This part joins the socket of an above-knee prosthesis to the knee and lets the clinic tilt it 7 degrees each way. Heights are from the knee rotor's flat top. The rotor is 42 mm wide, with M5 threads on a 32 mm square and a central locating hole, 10.1 mm across and 2 mm deep.

From above comes a standard receiver. Its seat is part of a 25 mm radius sphere centred 12.3 mm below the datum, and its bore is 28 mm. Four M8 set screws, 90 degrees apart, meet your part 17.5 mm up and 8.1 mm from the axis. They push inward and 14 degrees upward, and must pull both parts together. The socket's underside is 29 mm up. Worst load: 2,260 N down with 154 N m fore and aft and 81 N m sideways at once. Sweat and rain. 2,500 a year.

The screws fix the head: four flats undercut by 14 degrees, so that each screw draws the part up into the receiver. Below them a dome of 25 mm radius and 34 mm diameter lets the receiver tilt.

The neck under the flats decides the material. A root radius of 2.3 mm leaves it 14.1 mm square at its narrowest. The two moments add at a corner: (154 + 81) N m/465 mm³ = 505 MPa. 7075 aluminium would be at its yield. 420 stainless, tempered to 34 HRC, yields at about 850 and resists sweat.

The flange is 45 mm square and 5 mm thick, with countersunk M5 holes, so that no head is in the receiver's way. A pilot of 10 x 1.5 mm centres it on the rotor. Dome and pilot are turned together; flange and flats are then milled. A bull-nose cutter leaves the root radius in the same pass as each flat.

CAD program (CadQuery, mm):

```python
"""Pyramid."""

import math
import cadquery as cq

SINK = 2.24  # head of an ISO 10642 screw, in diameters
FLANGE_W, FLANGE_T, FLANGE_R, FLANGE_HOLES, PILOT_D, PILOT_H = 45, 5, 6.5, 32, 10, 1.5
FLANGE_REACH = (FLANGE_W / 2 - FLANGE_R) * math.sqrt(2) + FLANGE_R + 0.3
DOME_R, DOME_D, DOME_FOOT = 25, 34, 6
POST_D, PYRAMID_NECK, PYRAMID_FOOT, PYRAMID_TOP, UNDERCUT, ROOT_R = 21, 13.1, 11.4, 21, 14, 2.3  # 150 N m is 320 MPa in the neck
DOME_CENTRE = DOME_FOOT - math.sqrt(DOME_R ** 2 - DOME_D ** 2 / 4)


def dome_z(r):
    return DOME_CENTRE + math.sqrt(DOME_R ** 2 - r ** 2)


def pyramid_blank(reach):
    middle = (DOME_D + POST_D) / 4
    return (
        cq.Workplane("XZ")
        .moveTo(DOME_D / 2, DOME_FOOT)
        .threePointArc((middle, dome_z(middle)), (POST_D / 2, dome_z(POST_D / 2)))
        .lineTo(POST_D / 2, PYRAMID_TOP - 1.5)
        .lineTo(POST_D / 2 - 1.5, PYRAMID_TOP)
        .lineTo(0, PYRAMID_TOP)
        .lineTo(0, -PILOT_H)
        .lineTo(PILOT_D / 2 - 0.4, -PILOT_H)
        .lineTo(PILOT_D / 2, 0.4 - PILOT_H)
        .lineTo(PILOT_D / 2, 0)
        .lineTo(reach, 0)
        .lineTo(reach, FLANGE_T)
        .lineTo(DOME_D / 2, FLANGE_T)
        .close()
        .revolve(360, (0, 0, 0), (0, 1, 0))
    )


def pyramid_head(reach):
    """The turned blank with its four undercut flanks, each rounded into its root."""
    flank = (
        cq.Workplane("XY")
        .box(12, 2 * POST_D, 12, centered=(False, True, False))
        .edges("<X and <Z")
        .fillet(ROOT_R)
        .rotate((0, 0, 0), (0, 1, 0), UNDERCUT)
        .translate((PYRAMID_NECK / 2, 0, PYRAMID_FOOT))
    )
    head = pyramid_blank(reach)
    for angle in (0, 90, 180, 270):
        head = head.cut(flank.rotate((0, 0, 0), (0, 0, 1), angle))
    return head


flange = cq.Workplane("XY").box(FLANGE_W, FLANGE_W, 2 * PYRAMID_TOP).edges("|Z").fillet(FLANGE_R)
pyramid = pyramid_head(FLANGE_REACH).intersect(flange)

# the countersinks run on into the dome's rim
mouth = cq.Workplane("XY", origin=(0, 0, FLANGE_T + 0.75))
sink = SINK * 5 + 1.5
pyramid = (
    pyramid.copyWorkplane(mouth)
    .rarray(FLANGE_HOLES, FLANGE_HOLES, 2, 2)
    .cskHole(5.5, sink, 90)
    .cut(mouth.rarray(FLANGE_HOLES, FLANGE_HOLES, 2, 2).circle(sink / 2).extrude(3))
)

result = pyramid
```
